- Needed: 2,000 a year, for a small tray that carries a servo in a model glider.
- Job: stiffen the tray's thin deck along its front edge and give it wood faces to glue into the fuselage.
- Above it: a plywood deck, 66 mm long and 1.5 mm thick, whose front edge is flush with this part's front face.
- Two 2 mm dowels come down through the deck, 24.5 mm either side of the middle and 4.5 mm behind the front face. They reach 4 mm below the deck.
- Free height below the deck: 20 mm.
- Load: at stall the servo tips the deck lengthwise with 1.04 N m.
- Surroundings: bare wood, dry, sometimes damp air.

Stiffness comes from height, and wood glues to wood without preparation, so this is a planed pine strip stood on edge, 7 × 13.5 mm and cut to the deck's 66 mm.

If it carried the whole 1.04 N m alone, the section through a dowel hole would see about 1,040 / 165 mm³ = 6 MPa. Pine bears several times that. The 13.5 mm height leaves 6.5 mm of the free space unused.

The two dowel holes are 2.05 mm across and 4 mm deep, drilled from the top in a jig. They lie 4.5 mm behind the front face, which leaves about 1.5 mm of wood behind each hole. Both lower long edges are rounded to 1.5 mm. Otherwise the strip stays plain: saw, round, drill.

The part in CadQuery (millimetres):

```python
"""Rib. The origin is in the middle of its underside: the front face is at y = -3.5, and the deck lies on top at z = 13.5."""

import cadquery as cq

TRAY_L = 66
RIB_T, RIB_H, RIB_R = 7, 13.5, 1.5
DOWEL_HOLE = 2.05
DOWEL_X, DOWEL_YS, DOWEL_IN_RIB = 24.5, (4.5, 22), 4  # y is measured back from the front face; only the dowels at 4.5 enter the rib, 4 deep
RIB_DOWELS = [(s * DOWEL_X, DOWEL_YS[0] - RIB_T / 2) for s in (-1, 1)]

rib = (
    cq.Workplane("XY")
    .box(TRAY_L, RIB_T, RIB_H, centered=(True, True, False))
    .faces("<Z").edges("|X").fillet(RIB_R)
    .faces(">Z").workplane(origin=(0, 0, RIB_H))
    .pushPoints(RIB_DOWELS)
    .hole(DOWEL_HOLE, DOWEL_IN_RIB)
)

result = rib
```
